A 200 mm silicon wafer is set down on three pins and then slides sideways, up to 3 mm, as sloping guides at its rim centre it. This part is the tip of a pin.

- The wafer weighs 53 g and rests on its back. Only its own weight drives the centring, so drag must be as low as possible.
- No metal may touch the wafer, and no edge may scratch it.
- The pin ends in a shoulder 2.7 mm across, with a spigot 2.06 mm in diameter and 3.7 mm long above it. The spigot has a sharp groove round it.
- The highest point must stand 5.5 mm above the shoulder.
- It has to stay on when a wafer is lifted off, and be replaceable.
- Clean room; no grease or glue.
- 900 a year.

The wafer moves only if the tips drag less than the guides push, so the material is PTFE. The load is under 0.6 N in all, which PTFE bears in spite of its softness.

The shape is a 6 mm ball, cut flat 5.5 mm below its crown. The wafer meets a round surface wherever it slides, and no edge. The flat is 3.3 mm across and covers the pin's 2.7 mm shoulder, which sets the height.

A blind hole, 2 mm across and 4 mm deep, goes over the spigot. The fit is 0.06 mm tight, and PTFE creeps into the spigot's groove, which holds the ball without glue. The hole is reamed, because a drill's error would be as large as the interference. Past its cone, 0.9 mm of PTFE remains under the crown, so the spigot can't reach the wafer.

It is turned from bar, hole first and crown second.

The part in build123d (millimetres):

```python
"""Pin ball; its origin is the top of its crown, and the pin's shoulder lies 5.5 below it."""

from build123d import *

UP = (0, 0, 1)
PIN_BALL = 6
BALL_H = 5.5
BALL_BORE = (2, 4)


def at(point, way=UP, across=None):
    """The place at point whose Z points along way."""
    return Plane(origin=point, x_dir=across, z_dir=way).location


def turned(*steps):
    """Half section of a turned shape, from (diameter, height) corners."""
    return Face(Wire.make_polygon([(d / 2, 0, z) for d, z in steps]))


def sink(points, way, *steps):
    """Cuts a round hole of (diameter, depth) corners at each point, going in along way."""
    floor = [(0, steps[-1][1])] if steps[-1][0] else []
    cutter = Solid.revolve(turned((0, 0), *steps, *floor), 360, Axis.Z)
    add([cutter.moved(at(point, way)) for point in points], mode=Mode.SUBTRACT)


def drill(points, way, d, depth):
    sink(points, way, (d, 0), (d, depth), (0, depth + 0.3 * d))


with BuildPart() as ball:
    with Locations((0, 0, -PIN_BALL / 2)):
        Sphere(PIN_BALL / 2)
    split(bisect_by=Plane.XY.offset(-BALL_H))
    drill([(0, 0, -BALL_H)], UP, *BALL_BORE)

result = ball.part
```
